In a robot figure both arms hang from this one part, which is fixed to the back of a 40 mm square steel column. From its centre on the column's rear face, two M8 bolts come through the column at 18 above and below, and two 8 mm dowels enter it 11 to either side. Each arm's bracket, 8 mm thick, slides on from the side. It is held by two M8 screws at 40 out, 16 above and below, in wide holes, and its slot must be guided by two 8 mm dowels at 25 and 55 out, so that the tray stays level. The tray's 10 kg acts 280 ahead of the face. Later a body shell is lowered over it, through a round opening of 145 centred 2 ahead of the face. The yearly need is 200, for dry rooms.

Wide screw holes let the arms be set sideways, so level has to come from the dowels. Six reamed holes on one line do that: two dowels point forward into the column and four point back for the brackets' slots.

A flat steel plate, 8 thick, is enough. It gives the M8 screws one diameter of thread and the dowels 8 mm of grip. Laser cutting makes the outline and the two 9 mm bolt holes; threads and dowel holes are then machined, and masked from the zinc.

At 132 wide, its corners stay nearly 6 inside the 145 opening as the shell comes down. Its height of 60 sets the lever for the bolts: the tray's 27.5 N m, taken by the lower bolt alone about the upper edge, is 27,500/48 = 570 N, far below what an M8 clamps with. Between neighbouring dowel holes at least 6 of metal remains.

The model, in build123d:

```python
"""Yoke, seen from behind: x runs to the robot's right, y up, and z back from the column's rear face."""

from build123d import *

SIDES = (1, -1)  # to either side of the middle
CLEAR = {3: 3.4, 4: 4.5, 5: 5.5, 6: 6.6, 8: 9}  # clearance holes, ISO 273 medium
YOKE, YOKE_T, YOKE_BOLT_Z, YOKE_SCREW = (132, 60, 8), 8, 18, (40, 16)
YOKE_DOWEL, SPINE_DOWEL_X, BRACKET_DOWEL_X = (8, 16), 11, (25, 55)  # dowels keep the tray level: yoke to spine, and in a slot of each shoulder bracket


def grid(centre, pitch):
    return [(centre[0] + s * pitch[0] / 2, centre[1] + t * pitch[1] / 2) for s in SIDES for t in SIDES]


YOKE_TAPS, YOKE_REAMED = {8: grid((0, 0), (2 * YOKE_SCREW[0], 2 * YOKE_SCREW[1]))}, {YOKE_DOWEL[0]: [(s * x, 0) for x in (SPINE_DOWEL_X, *BRACKET_DOWEL_X) for s in SIDES]}


def plate(outline, thickness, *tables):
    """Each table gives the places of tapped or reamed (H7) holes by their size."""
    with BuildPart() as part:
        extrude(outline, amount=thickness, dir=(0, 0, 1))
        for size, places in [row for table in tables for row in table.items()]:
            with Locations(*places):
                Hole(size / 2)
    return part.part


def yoke_outline():
    with BuildSketch() as outline:
        RectangleRounded(*YOKE)
        with GridLocations(0, 2 * YOKE_BOLT_Z, 1, 2):
            Circle(CLEAR[8] / 2, mode=Mode.SUBTRACT)
    return outline.sketch


result = plate(yoke_outline(), YOKE_T, YOKE_TAPS, YOKE_REAMED)
```
